- Closes one end of a pump rotor and holds the ends of six steel needles that roll over stretched tubes. Each pump has two: 2,000 a year.
- Datum: the rotor's middle, measured outward along its axis, in mm.
- Shaft: 7.96 across, with a flat 5 long centred at 37, lying 3.5 from the axis. An M3 x 10 set screw bears on it.
- Needles: 2 across, evenly spaced on a 22 circle, ending at 37.75. The flat faces midway between two of them. They must turn freely and not escape.
- Each needle loads this disc with up to 4.3 N for half of every turn, at 240 rpm and 0.30 m/s at its surface, without lubricant.
- Room: tubes reach out to 33 and run over the needles; the pump's side plate is at 45. Beside the rim, the nearest fixed part is 20 from the axis. Between disc and side plate, a steel wire 0.8 across loops round the shaft, centred at 41.4; the disc must stay clear of it.
- Reagent drips are possible.

Six needles roll dry in this disc, so it is made of acetal, turned from bar and then drilled.

The needle holes are 2.1 mm across, 3.7 mm deep and blind. The closed end keeps the needles in and leaves 0.2 mm beyond their tips. About 3.5 mm of each needle bears: 4.3 / (2 x 3.5) = 0.61 MPa, and at 0.30 m/s for half of each turn that makes 0.09 MPa m/s. Dry acetal is usually allowed 0.1. Wear is still to be tested.

The disc is 30 mm across and 5.5 mm thick, which leaves 3 mm of rim outside the holes. A 14 mm hub on the inner side lengthens the bore to 14.75 mm. With 0.04 mm of play on the shaft, the rim can then wobble by 0.04 mm; without the hub it would be 0.11 mm. The hub stays 3 mm inside the needles.

The set screw runs radially between two needles and has almost its whole length in the plastic, which makes up for the soft thread.

CAD program (FreeCAD, mm):

```python
"""End disc. The origin is on the axis, 37 mm from the rotor's middle; z points inward, to that middle."""

from math import cos, radians, sin

import FreeCAD as App
import Part
from FreeCAD import Vector

Y = Vector(0, 1, 0)
Z = Vector(0, 0, 1)
NEEDLE_R = 11
NEEDLES = 6
DISC_D = 30
DISC_T = 5.5
HUB = 12
NEEDLE_HOLE = 2.1


def drill(body, points, along, *steps):
    """Holes at the points, in steps of (diameter, depth)."""
    for d, depth in steps:
        body = body.cut([Part.makeCylinder(d / 2, depth, Vector(*p), along) for p in points])
    return body


def turned(*profile):
    """A solid of revolution about z through (radius, z)."""
    points = [Vector(x, 0, z) for x, z in profile]
    face = Part.Face(Part.makePolygon(points + points[:1]))
    return face.revolve(Vector(0, 0, 0), Z, 360)


def needle_places():
    return [(NEEDLE_R * cos(radians(360 * k / NEEDLES)), NEEDLE_R * sin(radians(360 * k / NEEDLES))) for k in range(NEEDLES)]


hubs = (1,)
thickness = DISC_T
needle_depth = 3.7

r, t = DISC_D / 2, thickness / 2
hub = lambda side: [(7, side * t), (7, side * HUB), (4, side * HUB)] if side in hubs else [(4, side * t)]
part = turned(*hub(-1)[::-1], (r - 0.5, -t), (r, 0.5 - t), (r, t - 0.5), (r - 0.5, t), *hub(1))
part = drill(part, [(x, y, t) for x, y in needle_places()], -Z, (NEEDLE_HOLE, needle_depth))
part = drill(part, [(0, -r, 0)], Y, (3, r))

result = part.removeSplitter()
Part.show(result)
```
